A film machine senses film tension with a roller that swings about an upright pivot shaft. One arm at each end of the roller joins it to the pivot.

- The pivot is 12 mm across and can be drilled. The arm must not slip on it, and must come off again.
- The roller turns on a fixed shaft, parallel to the pivot and 50 mm from it, whose 12 mm ends have M6 threads.
- The arm lies between a bush flange, 1 mm proud of a steel plate, and the roller's end, 18 mm from that flange. It swings 30 degrees, partly over the plate.
- The film loads the roller with up to 200 N, shared by two arms.
- The same piece should serve at the top and the bottom.
- Dry indoor use; 400 a year.

With only 1 mm between arm and plate, nothing may stand out on the outer face. The roller's shaft is therefore held by a countersunk M6 screw, whose head lies flush.

The arm is laser-cut from 10 mm S235 and plated. The thickness leaves about 8 mm to the roller, and is enough to tap an M5 hole through the edge. A set screw in that hole enters a drilled dimple in the pivot with its point, so the arm can't slip but comes off the pivot with one key. The hole faces away from the roller, where a key can reach it.

The ends are rounded to 12 and 11 mm. Round the reamed 12.03 mm bore that leaves 6 mm of wall, which is also the set screw's thread. Each arm's 100 N at 50 mm is 5 N m, only about 6 MPa beside the bore. Turned over, the same arm fits the other end.

CAD program (FreeCAD, mm):

```python
"""Dancer arm. Its outer face is z = 0."""

import math
import FreeCAD as App
import Part
from FreeCAD import Vector

UP = Vector(0, 0, 1)
FRONT = Vector(-1, 0, 0)
SIDES = (-1, 1)


def polar(radius, angle, centre=Vector(0, 0, 0)):
    return centre + Vector(radius * math.cos(math.radians(angle)), radius * math.sin(math.radians(angle)), 0)


def heading(start, end):
    return math.degrees(math.atan2(end.y - start.y, end.x - start.x))


CLEAR = {3: 3.4, 4: 4.5, 5: 5.5, 6: 6.6, 8: 9, 10: 11, 12: 13.5}  # ISO 273 medium
SUNK_HEAD = 2.24  # ISO 10642, times the thread
DANCER_ARM = 50
DANCER_ARM_T = 10
DANCER_ARM_W = 24
DANCER_PIVOT_D = 12


def holes(shape, d, spots, way, depth):
    return shape.cut([Part.makeCylinder(d / 2, depth, spot, way) for spot in spots])


def cones(shape, d0, d1, spots, way, length):
    return shape.cut([Part.makeCone(d0 / 2, d1 / 2, length, spot, way) for spot in spots])


def sunk(shape, d, spots, way, depth):
    """Clearance holes for ISO 10642 screws."""
    shape = holes(shape, CLEAR[d], spots, way, depth)
    return cones(shape, SUNK_HEAD * d, CLEAR[d], spots, way, (SUNK_HEAD * d - CLEAR[d]) / 2)


def hull(first, first_r, second, second_r):
    """A face of two circles and the tangents between them."""
    along = heading(first, second)
    open_by = math.degrees(math.acos((first_r - second_r) / first.distanceToPoint(second)))
    a, b = ([polar(r, along + s * open_by, c) for s in SIDES] for c, r in ((first, first_r), (second, second_r)))
    edges = [
        Part.LineSegment(a[0], b[0]).toShape(),
        Part.Arc(b[0], polar(second_r, along, second), b[1]).toShape(),
        Part.LineSegment(b[1], a[1]).toShape(),
        Part.Arc(a[1], polar(first_r, along + 180, first), a[0]).toShape(),
    ]
    return Part.Face(Part.Wire(edges))


arm_end = Vector(DANCER_ARM, 0, 0)
part = hull(Vector(0, 0, 0), DANCER_ARM_W / 2, arm_end, DANCER_ARM_W / 2 - 1).extrude(UP * DANCER_ARM_T)
part = holes(part, DANCER_PIVOT_D + 0.03, [Vector(0, 0, 0)], UP, DANCER_ARM_T)
part = sunk(part, 6, [arm_end], UP, DANCER_ARM_T)
part = holes(part, 5, [Vector(0, 0, DANCER_ARM_T / 2)], FRONT, DANCER_ARM_W)

result = part
Part.show(result)
```
